- Encloses the electronics under a racing quadcopter and is its belly in hard landings.
- Datum: middle of the motors, top of the truss, whose underside is z -1.5; y aft, in mm.
- Board: 30.5 square, turned 45 degrees, z -5.6 to -4.6; 4.4 grommets at (±18, 0) and (0, ±18) rest at z -7.2. A capacitor hangs to z -12.5. USB is reached from below. Twelve motor wires and two aerial leads come in over the cover's sides, above z -5.
- M1.6 screws: (±9.8, -30.6), (±13.3, 35.8) at the truss; (±18, 0) at z -7.2. Truss holes of 2.1 at (0, ±18).
- Transmitter: 8.4 x 12 at (0, -27.6), underside z -4.5.
- Battery plug: 10.2 x 5.2 x 10, from y 32, open aft; 30 N pull or push.
- Propellers: 40 across at (±26.5, ±26.5), blades z -10 to -13.5, hubs to -14.1.
- The guards' feet reach z -23.6 and take ordinary landings.
- At its lowest tilt the camera's edge, at y -37.8, z -7.2, must be stopped.
- 6,000 a year.

The room is set by the propellers, so the pan has four lobes round the board's corners and hollow flanks between them. Along the sides its rim stays at z -5.5, 4 mm below the truss, to let the wires in. Below its knee it narrows, which leaves about 2 mm to the blade tips, measured level. Its keel is at z -14.6, 0.5 mm below the hubs, so when a hard landing bends the guards' feet away, the belly strikes before the hubs if the craft is level. Tilted toward a motor by more than about 1 degree, that motor's hub strikes first.

It is moulded in black polycarbonate with 1.1 mm walls, parted at the truss with 1.5 degrees of draft on the walls. The transmitter's ribs, the plug's shoulder and the fin between its cups have the same draft, since upright faces up to 3 mm high would drag in the mould. It thins the ribs and the fin from 1.1 mm at the foot to 0.94 mm at 3 mm of height. Six holes of 2.6 mm take brass inserts. Two pins carry the front and rear grommets and locate the truss.

A trough runs from nose to tail. In front, two ribs bear the transmitter, and the floor's end stops the camera. At the tail it is 5.5 mm deep for the 5.2 mm plug, which leaves 0.3 mm for glue. The glue takes the pull, at 30 / 81 = 0.37 MPa on the floor alone; a 1.3 mm shoulder takes the push.

The keel has a USB window of 8 x 5.6 mm and three vents.

CAD program (build123d, mm):

```python
"""Lower cover."""

import functools
import math
from build123d import *

PLATE_T = 1.5
FRONT_SCREW, REAR_SCREW = (9.8, -30.6), (13.3, 35.8)
BOARD_PITCH = 25.5  # the 25.5 x 25.5 whoop board pattern, standing on its corner
BOARD_R = BOARD_PITCH / math.sqrt(2)
MID_SCREW = (BOARD_R, 0)
PEG_L = 1.3
DRAFT = 1.5
PIVOT_Y = -39.6
TILT_RANGE = (10, 35)
CAMERA_H = 13.6
CAMERA_BACK = 3
GROMMET_BORE = 2
GROMMET_END = -7.2
COVER_T, COVER_ROUND, RIM_Z, KNEE_Z = 1.1, 2, -5.5, -9.3
KEEL_Z, KEEL_IN = -14.6, 4.4  # lower than the propellers' hubs, so that a hard landing ends on it
LOBE_AT, COVER_LOBE, COVER_WAIST = 16, 7.2, 17.3
CHANNEL_NOSE, CHANNEL_FULL = -32.6, (-27, 31.5)
LUG_T, BOSS_R = 1.2, 2.6
INSERT_D, INSERT_L = 2.6, 3  # brass heat-set insert M1.6
USB_WINDOW, VENT_AT, VENT = (8, 5.6), 10, (4.5, 2)
XT30_W = 10.2
XT30_H = 5.2
XT30_FRONT = 32
XT30_L = 10
XT30_ROOM = 0.3  # between the plug and the truss: room for its bond line, so that the cover seats on its lugs
PLUG_CUPS = 3.7
VTX, VTX_SHIELD, VTX_Y, VTX_RIB = (8.4, 12, 0.8), (5.5, 8.5, 1.4), -27.6, 2.6
GAP_PAD_T, GAP_PAD_SQUEEZE = 1, 0.2
SLOPE = math.tan(math.radians(DRAFT))
CHANNEL_FLOOR = -PLATE_T - XT30_H
TAIL_FLOOR = CHANNEL_FLOOR - XT30_ROOM
XT30_Z = TAIL_FLOOR + XT30_H / 2
VTX_Z = -PLATE_T - GAP_PAD_T + GAP_PAD_SQUEEZE - VTX_SHIELD[2] - VTX[2]
BOARD_HOLES = [(BOARD_R, 0), (-BOARD_R, 0), (0, BOARD_R), (0, -BOARD_R)]
HANGING = (Align.CENTER, Align.CENTER, Align.MAX)


def polar(r, angle, about=(0, 0)):
    return about[0] + r * math.cos(math.radians(angle)), about[1] + r * math.sin(math.radians(angle))


def both(point):
    return [point, (-point[0], *point[1:])]


def camera_heel(tilt, side):
    """The y of the camera housing's upper (1) or lower (-1) rear edge at a tilt."""
    return PIVOT_Y + CAMERA_BACK * math.cos(math.radians(tilt)) + side * CAMERA_H / 2 * math.sin(math.radians(tilt))


def rounded(corners):
    """A polygon of (x, y, radius)."""
    with BuildSketch() as outline:
        Polygon(*[c[:2] for c in corners], align=None)
        for x, y, r in corners:
            if r:
                fillet(outline.vertices().sort_by_distance((x, y, 0))[0], r)
    face = outline.sketch.face()
    return face if face.normal_at().Z > 0 else -face


def mirrored(half):
    """A section that is symmetric about its upright axis, from the corners of one half."""
    return half + [(-x, *rest) for x, *rest in reversed(half)]


def along_y(corners, y0, y1):
    """The prism of a section (x, z, radius) from y0 to y1."""
    return Solid.extrude(Plane.XZ.offset(-y1) * rounded(corners), (0, y0 - y1, 0))


def along_x(corners, x0, x1):
    """The prism of a section (y, z, radius) from x0 to x1."""
    return Solid.extrude(Plane.YZ.offset(x0) * rounded(corners), (x1 - x0, 0, 0))


def turned(profile):
    """A ring or shaft about z from its (r, z) corners."""
    with BuildPart() as part:
        with BuildSketch(Plane.XZ):
            Polygon(*profile, align=None)
        revolve(axis=Axis.Z)
    return part.part


def body_holes():
    return both(FRONT_SCREW) + both(REAR_SCREW) + both(MID_SCREW)


def pan_outline(z, inset):
    """Four lobes, with flanks between them that curve round the propellers."""
    gap = COVER_WAIST - COVER_LOBE
    far = (LOBE_AT**2 - gap**2) / (LOBE_AT * math.sqrt(2) - 2 * gap)
    tangent = math.degrees(math.atan2(far / math.sqrt(2), far / math.sqrt(2) - LOBE_AT))
    lobe = lambda k, turn: polar(COVER_LOBE - inset, 90 * k + turn, polar(LOBE_AT, 90 * k))
    with BuildSketch(Plane.XY.offset(z)) as outline:
        with BuildLine():
            for k in range(4):
                ThreePointArc(lobe(k, -tangent), lobe(k, 0), lobe(k, tangent))
                ThreePointArc(lobe(k, tangent), polar(COVER_WAIST - inset, 90 * k + 45), lobe(k + 1, -tangent))
        make_face()
    return outline.sketch.face()


def pan(wall):
    """The pan, or with a wall the room in it, carried up to the truss."""
    knee, keel = KNEE_Z + 0.4 * wall, KEEL_Z + wall
    levels = [(keel, KEEL_IN + 0.45 * wall), (knee, wall), (-PLATE_T, wall - (-PLATE_T - knee) * SLOPE)]
    body = Solid.make_loft([pan_outline(*level).outer_wire() for level in levels], ruled=True)
    return body.fillet(COVER_ROUND - wall, [e for e in body.edges() if e.bounding_box().size.Z < 0.01 and e.center().Z < RIM_Z])


def channel(wall):
    """The trough from nose to tail that carries the transmitter and the XT30; with a wall, the room in it."""
    half = XT30_W / 2 + 0.05 + COVER_T - wall
    trough = lambda floor, y0, y1: along_y(mirrored([(half, floor, 0.2 if wall else 1.3), (half + (-PLATE_T - floor) * SLOPE, -PLATE_T, 0)]), y0, y1)
    section = trough(CHANNEL_FLOOR - COVER_T + wall, -45, 0) + trough(TAIL_FLOOR - COVER_T + wall, 0, 45)
    nose, tail = camera_heel(TILT_RANGE[0], -1), XT30_FRONT + XT30_L - 0.5  # the floor runs on under the camera, and ends its tilt downward
    return section if wall else section & along_x([(nose + 0.05, -9, 0), (tail - 0.3, -9, 0), (tail, 0, 0), (nose - 0.15, 0, 0)], -9, 9)


@functools.cache
def cover_skin():
    """The cover's outside, filled up to the truss."""
    with BuildPart() as skin:
        add([pan(0), channel(0)])
        with BuildSketch(Plane.XY.offset(-PLATE_T)):
            for screw in (FRONT_SCREW, REAR_SCREW):
                with Locations((0, screw[1])):
                    Rectangle(2 * screw[0], 4)
        extrude(amount=-LUG_T)
        with Locations(*[(*at, -PLATE_T) for at in body_holes()[:4]]):
            Cone(BOSS_R - 0.1, BOSS_R, INSERT_L + 0.3, align=HANGING)
        with Locations(*[(*at, GROMMET_END - COVER_T) for at in BOARD_HOLES[2:]]):  # cores out the pins' bosses
            Cone(BOSS_R - COVER_T + 0.2, BOSS_R - COVER_T, 7, align=HANGING, mode=Mode.SUBTRACT)
    return skin.part


def rib(corners, x):
    """A rib along y, as thick as the walls at its foot, where its corners begin, and drafted on both sides."""
    foot, half, lean = corners[0][1], COVER_T / 2, 4 * SLOPE
    section = [(x - half, foot, 0), (x + half, foot, 0), (x + half - lean, foot + 4, 0), (x - half + lean, foot + 4, 0)]
    return along_x(corners, x - 1, x + 1) & along_y(section, -45, 45)


def cover_ribs():
    """Two bearers for the transmitter, and the shoulder that takes the push on the XT30, with a fin between its cups.."""
    front, back, low = VTX_Y - VTX[1] / 2 - 0.1, -LOBE_AT - COVER_LOBE + 0.5, CHANNEL_FLOOR
    bearer = [(front - 1.1, low, 0), (back, low, 0), (back - 0.1, VTX_Z, 0), (front, VTX_Z, 0), (front - 0.05, VTX_Z + VTX[2], 0), (front - 1, VTX_Z + VTX[2], 0)]
    shoulder = [(XT30_FRONT - COVER_T - 0.1, TAIL_FLOOR, 0), (XT30_FRONT, TAIL_FLOOR, 0), (XT30_FRONT - 1.3 * SLOPE, TAIL_FLOOR + 1.3, 0), (XT30_FRONT - COVER_T, TAIL_FLOOR + 1.3, 0)]
    fin = [(XT30_FRONT - PLUG_CUPS - 1, TAIL_FLOOR, 0), (XT30_FRONT, TAIL_FLOOR, 0), (XT30_FRONT - (XT30_H / 2 + 0.4) * SLOPE, XT30_Z + 0.4, 0), (XT30_FRONT - PLUG_CUPS, XT30_Z + 0.4, 0)]
    return [*[rib(bearer, x) for x in (VTX_RIB, -VTX_RIB)],
            along_x(shoulder, -XT30_W / 2 - 0.5, XT30_W / 2 + 0.5), rib(fin, 0)]


with BuildPart() as room:
    add([pan(COVER_T), channel(COVER_T)])
    with Locations(*[(*at, GROMMET_END) for at in BOARD_HOLES]):  # the grommets' bosses
        Cone(BOSS_R + 0.2, BOSS_R, 7, align=HANGING, mode=Mode.SUBTRACT)
with BuildPart() as cover:
    add(cover_skin())
    add(room.part, mode=Mode.SUBTRACT)
    front, rear = CHANNEL_FULL
    add(along_x([(front, 0.8 - PLATE_T, 0), (front + 3, RIM_Z, 0), (rear - 3, RIM_Z, 0), (rear, 0.8 - PLATE_T, 0)], -30, 30), mode=Mode.SUBTRACT)
    add(along_x([(-50, CHANNEL_FLOOR, 0), (CHANNEL_NOSE - 1.5, CHANNEL_FLOOR, 0), (CHANNEL_NOSE, -PLATE_T - LUG_T, 0), (CHANNEL_NOSE, 0, 0), (-50, 0, 0)],
                -6.9, 6.9), mode=Mode.SUBTRACT)
    add(cover_ribs())
    r, tip = GROMMET_BORE / 2, PEG_L - PLATE_T
    with Locations(*BOARD_HOLES[2:]):  # two pins carry the front and rear grommets and pilot the truss
        add(turned([(0, GROMMET_END), (r + 0.05, GROMMET_END), (r - 0.06, tip - 0.4), (r - 0.35, tip), (0, tip)]))
    with Locations(*body_holes()[:4]):
        Cylinder(INSERT_D / 2, 40, mode=Mode.SUBTRACT)
    with Locations(*both((*MID_SCREW, GROMMET_END))):
        Cylinder(INSERT_D / 2, INSERT_L, align=HANGING, mode=Mode.SUBTRACT)
        Cone(INSERT_D / 2 - 0.3, INSERT_D / 2 - 0.1, 8, align=HANGING, mode=Mode.SUBTRACT)
    with BuildSketch(Plane.XY.offset(KEEL_Z)):
        RectangleRounded(*USB_WINDOW, 1, rotation=45)
        with PolarLocations(VENT_AT, 3, start_angle=180, angular_range=270):
            SlotCenterToCenter(*VENT, rotation=90)
    extrude(amount=COVER_T, mode=Mode.SUBTRACT)

result = cover.part
```
